- One sheet of the iron stack in a 750 W servo motor. The stack is 55 long; these form its middle 49.
- Datum: the shaft axis.
- Outside: an aluminium housing bored 71.97 to 72.00, slipped on at 150 °C and gripping when cold.
- Inside: an eight-pole magnet rotor, 42 across, wanting a 0.5 gap. Its field peaks at about 0.87 T.
- Twelve coils, one to a tooth, lie between radii 23.5 and 31.4: 42 turns of 0.75 wire over a 0.25 liner, wound in place by a needle that needs a 1.6 lane between coils.
- 7.16 N m peak; field up to 300 Hz. At rated load the housing runs 50 K above the room.
- The strip's varnish bonds the sheets into one stack. A pin in the housing stands in a notch of the end sheets, takes the torque and keeps the stack from sliding out.
- 2.94 million sheets a year.

At 300 Hz the iron has to be thin sheet, and at nearly three million a year it is stamped. I take 0.5 mm M400-50A, so 98 sheets make the 49 mm.

The teeth are parallel, 5.6 wide. Each gathers the flux of 11.3 mm of bore: 0.87 × 0.83 × 11.3 / 5.6 is about 1.46 T, short of saturation. The slots run from 23 to 32.6 from the axis, which holds coil and liner and leaves 3.4 of iron behind the slot's middle. Their corners have a 0.75 radius, so that the liner can follow them. The mouth is 3 wide and passes the wire and its needle.

The bore is 43 for the 0.5 gap. The outside is 72.09 ±0.045, which is 0.045 to 0.165 tight in the housing. At 150 °C the bore grows by 72 × 23e-6 × 130 = 0.215, so the tightest stack still slips in. At rated load in a 40 °C room the housing is at 90 °C and outgrows the iron by about 72 × (23 - 12)e-6 × 70 = 0.055. The loosest stack is then 0.01 loose, and the pin alone holds it. That isn't good enough for a servo: the pin has play in its notch, and the stack would knock against it each time the torque reverses. The outside must become 72.10 ±0.03, on the end sheets too. That is 0.07 to 0.16 tight when cold and at least 0.07 - 0.055 = 0.015 at rated load, and at 150 °C the tightest stack still has 0.215 - 0.16 = 0.055 to slip in.

The model, in CadQuery:

```python
"""Stator lamination."""

from math import cos, radians, tan
import cadquery as cq

sheet = 0.5
slots = 12
slot_angle = 360 / slots
stator_d, stator_bore = 72.09, 43  # shrunk into the housing
tooth_wide, slot_top, slot_bottom, slot_mouth, slot_radius = 5.6, 23, 32.6, 3, 0.75


def slope(high, degrees):
    return high * tan(radians(degrees))


def slot_outline():
    """One slot, along +X, between parallel-sided teeth."""
    half = lambda s: slope(s, slot_angle / 2) - tooth_wide / 2 / cos(radians(slot_angle / 2))
    top, bottom = slot_top, slot_bottom
    return (
        cq.Sketch()
        .polygon([
            (top, -half(top)),
            (bottom, -half(bottom)),
            (bottom, half(bottom)),
            (top, half(top)),
            (top, -half(top)),
        ])
        .vertices()
        .fillet(slot_radius)
        .reset()
    )


mouth = cq.Workplane("XY").center(slot_top - 1, 0).rect(4, slot_mouth).extrude(sheet)
slot = cq.Workplane("XY").placeSketch(slot_outline()).extrude(sheet).union(mouth)

lamination = cq.Workplane("XY").circle(stator_d / 2).circle(stator_bore / 2).extrude(sheet)
for i in range(slots):
    lamination = lamination.cut(slot.rotate((0, 0, 0), (0, 0, 1), (i + 0.5) * slot_angle))

result = lamination
```
